This is the water-carrying half of a block that cools four 110 W chips in a row.

Datum: a plane 3.2 mm above the circuit board; x along the row, z up.

- Chip lids: 33 mm square, tops at z = -1.2, x = ±44 and ±132, y = 0. Board parts elsewhere reach z = -0.7, corner rests z = -0.2.
- Sixteen screws with 4 mm shoulders at x = ±11.5, ±76.5, ±99.5, ±164.5, y = ±30. Each has a 25 N spring, up to 7 mm wide, seated at z = 1.
- Two 4 mm pins at x = ±88, y = -30, up to z = 3.3.
- Two tubes meet the end face at x = -175, y = ±19.5, z = 5.5: spigot 9 mm wide, 7 mm long, 6 mm bore; 70 N sideways at 76 mm out.
- A flat aluminium cover closes the top at z = 11.
- Glycol-water, 1.5 l/min, 10 bar proof; equal cooling for all chips.
- Room: x to 190, y ±45. Under 0.8 kg.
- 3,000 a year.

Both tubes are at one end, so the water goes out along one lane and back along the other. The lanes span ±17.1 mm, so each chip lies under both and sees about the same mean temperature.

The body is 6061, milled from bar: about 0.66 kg, where copper would pass 2 kg. Each lane has four 3 mm channels, one stock cutter wide and 7.5 mm deep. The 1.2 mm ribs are left standing so that the cover can be brazed to them and held against the pressure.

Four 34 mm pedestals, 1.2 mm high, reach the lids and clear everything else.

Spring wells are 7.5 mm wide with a 1 mm floor, and keep 3 mm or more from the water. The tube sockets are 9.1 mm, a 0.05 mm braze gap all round; the wall below, under 1 mm, needs a pull test. One pin gets a round hole and the other a slot, so the plate can grow.

CAD program (CadQuery, mm):

```python
"""Cold plate body."""

from math import radians, tan
import cadquery as cq

CHIPS = 4
CHIP_PITCH = 88
SCREW_DX, SCREW_DY = 65, 60
PLATE_L, PLATE_W = 350, 80
BODY_T = 11
PEDESTAL, PEDESTAL_H = 34, 1.2
SPRING_BORE = 7.5
SCREW_HOLE, SPRING_FLOOR = 4.8, 1
CHANNELS, CHANNEL_W, CHANNEL_H, RIB_T, DIVIDER_T = 4, 3, 7.5, 1.2, 3  # channels in each of two lanes, all over the chips
END_WALL, HEADER_L, HEADER_W, HEADER_R = 10, 12, 21.5, 3.5  # the inlet's jet breaks on the header's wall, beside the channels
SOCKET_D, SOCKET_L, SOCKET_MOUTH, DRILL_POINT = 9.1, 7, 9.5, 118  # takes the tube's spigot with a braze gap
PILOT_HOLE, PILOT_SLOT, PILOT_DEEP = 4.2, 5.5, 5  # a hole and a slot, so that the plate can grow
TUBE_PITCH = 39
TUBE_Z = 5.5
TUBE_BORE = 6
LANE_W = CHANNELS * CHANNEL_W + (CHANNELS - 1) * RIB_T
LANE_Y = (LANE_W + DIVIDER_T) / 2
WATER_L = PLATE_L - 2 * END_WALL
RIB_L = WATER_L - 2 * HEADER_L
HEADER_X, HEADER_Y = (WATER_L - HEADER_L) / 2, (HEADER_W + DIVIDER_T) / 2


def spread(count, pitch):
    return [(i - (count - 1) / 2) * pitch for i in range(count)]


CHIP_XS = spread(CHIPS, CHIP_PITCH)
SCREWS = [(x + dx, y) for x in CHIP_XS for dx in spread(2, SCREW_DX) for y in spread(2, SCREW_DY)]
PILOTS = [(x, -SCREW_DY / 2) for x in (-CHIP_PITCH, CHIP_PITCH)]
RIBS = [(0, lane + y) for lane in (-LANE_Y, LANE_Y) for y in spread(CHANNELS - 1, CHANNEL_W + RIB_T)]

plate = cq.Workplane("XY").rect(PLATE_L, PLATE_W).extrude(BODY_T)
pedestals = (
    cq.Workplane("XY")
    .pushPoints([(x, 0) for x in CHIP_XS])
    .rect(PEDESTAL, PEDESTAL)
    .extrude(-PEDESTAL_H)
)

# out along one lane and back along the other
floor = cq.Workplane("XY", origin=(0, 0, BODY_T - CHANNEL_H))
lanes = (
    floor.pushPoints([(0, -LANE_Y), (0, LANE_Y)])
    .rect(WATER_L, LANE_W)
    .extrude(CHANNEL_H)
    .edges("|Z")
    .fillet(HEADER_R)
)
ribs = floor.pushPoints(RIBS).rect(RIB_L, RIB_T).extrude(CHANNEL_H)
headers = (
    floor.pushPoints([(-HEADER_X, HEADER_Y), (-HEADER_X, -HEADER_Y)])
    .rect(HEADER_L, HEADER_W)
    .extrude(CHANNEL_H)
    .edges("|Z")
    .fillet(HEADER_R)
)
turn = floor.center(HEADER_X, 0).rect(HEADER_L, 2 * LANE_Y).extrude(CHANNEL_H)
water = lanes.cut(ribs).union(headers).union(turn)

body = (
    plate.union(pedestals)
    .cut(water)
    .faces(">Z")
    .workplane(origin=(0, 0, BODY_T))
    .pushPoints(SCREWS)
    .cboreHole(SCREW_HOLE, SPRING_BORE, BODY_T - SPRING_FLOOR)
)

pilot_hole = cq.Workplane("XY").pushPoints(PILOTS[:1]).circle(PILOT_HOLE / 2).extrude(PILOT_DEEP)
pilot_slot = cq.Workplane("XY").pushPoints(PILOTS[1:]).slot2D(PILOT_SLOT, PILOT_HOLE).extrude(PILOT_DEEP)
body = body.cut(pilot_hole).cut(pilot_slot)

# half section of a tube's socket and bore, from the plate's end inwards
point_slope = tan(radians(DRILL_POINT / 2))
bore_end = END_WALL + HEADER_R
tube_profile = [
    (0, 0),
    (0, SOCKET_MOUTH / 2),
    ((SOCKET_MOUTH - SOCKET_D) / 2, SOCKET_D / 2),
    (SOCKET_L, SOCKET_D / 2),
    (SOCKET_L + (SOCKET_D - TUBE_BORE) / 2 / point_slope, TUBE_BORE / 2),
    (bore_end, TUBE_BORE / 2),
    (bore_end + TUBE_BORE / 2 / point_slope, 0),
]
for y in spread(2, TUBE_PITCH):
    tube = (
        cq.Workplane("XY", origin=(-PLATE_L / 2, y, TUBE_Z))
        .polyline(tube_profile)
        .close()
        .revolve(360, (0, 0, 0), (1, 0, 0))
    )
    body = body.cut(tube)

result = body
```
